Six leads, one 13 mm and five 8 mm thick, cross an open stretch on a robot's turret between an arch and a conduit. They need an upright to be tied to. On the turret is a small raised pad with two M8 threads, one 22 in front of the other. Zero is the rear thread, on the pad's top. The leads run from front to back, between 97 and 163 up and 29 to one side of the threads' line; a casting wall stands on that side, 38 from the line. Tie them about 52 behind zero; other heights should stay possible. People will grab this post when they climb about for service: count on 200 N at 230 up. It turns with the turret, indoors, with some splashing. Make it for 300 robots a year.

A bent angle does this in one piece: a foot on the pad and an upright behind it. It is laser-cut from S355, bent once and painted.

The grab load sets the thickness. 200 N at 230 mm is 46 N m, and a strip 40 mm wide and 8 mm thick sees 108 MPa, or 141 MPa across the rear screw hole with its broken edges. At 4 mm it would see 430 MPa and stay bent. At 40 mm wide the post leaves 18 mm to the casting wall, where the leads pass.

The foot is 88 mm long and puts the upright's rear face 52 mm behind the rear screw, where the leads are tied. The upright is 258 mm high, with 9 mm holes for cable ties at 72, 112, 172 and 232 mm. The middle two lie by the leads, and the others leave a choice. The free corners are rounded by 3 mm for hands and cables. The laser leaves sharp edges all round the outline, across the top too, and at the holes' rims, and hands, leads and ties bear on them. They are broken by 0.5 mm on both faces of the blank, before it is bent.

The model, in CadQuery:

```python
"""Cable post. The origin is at the upright's rear face, level with the pad's top and 52 behind the brief's zero; +x runs forward."""

import cadquery as cq

CLEAR = {4: 4.5, 5: 5.5, 6: 6.6, 8: 9, 10: 11, 12: 13.5, 16: 17.5, 20: 22}

BRACKET_CORNER = 3
FINE_BREAK = 0.5  # chamfer on the outline and the holes, on both faces of the blank

# A bent angle: its foot along +x, its upright along +z.
foot = 88
high = 258
width = 40
t = 8
bend = 15  # its inner radius
screw = 8
screws = [(52, 0), (74, 0)]  # (x, y) in the foot
holes = [(0, z) for z in (72, 112, 172, 232)]  # (y, z) in the upright, for cable ties

outer = bend + t
angle = (
    cq.Workplane("XZ")
    .moveTo(outer, 0)
    .lineTo(foot, 0)
    .lineTo(foot, t)
    .lineTo(outer, t)
    .tangentArcPoint((t, outer), relative=False)
    .lineTo(t, high)
    .lineTo(0, high)
    .lineTo(0, outer)
    .tangentArcPoint((outer, 0), relative=False)
    .close()
    .extrude(width / 2, both=True)
    .edges("(|Z and >X) or (|X and >Z)")
    .fillet(BRACKET_CORNER)
)

screw_holes = cq.Workplane("XY").pushPoints(screws).circle(CLEAR[screw] / 2).extrude(t)
tie_holes = cq.Workplane("YZ").pushPoints(holes).circle(CLEAR[8] / 2).extrude(t)
angle = angle.cut(screw_holes).cut(tie_holes)

# the holes' rims, and from the arcs of bend and corners on round the whole outline
result = angle.edges("%CIRCLE").chamfer(FINE_BREAK)
```
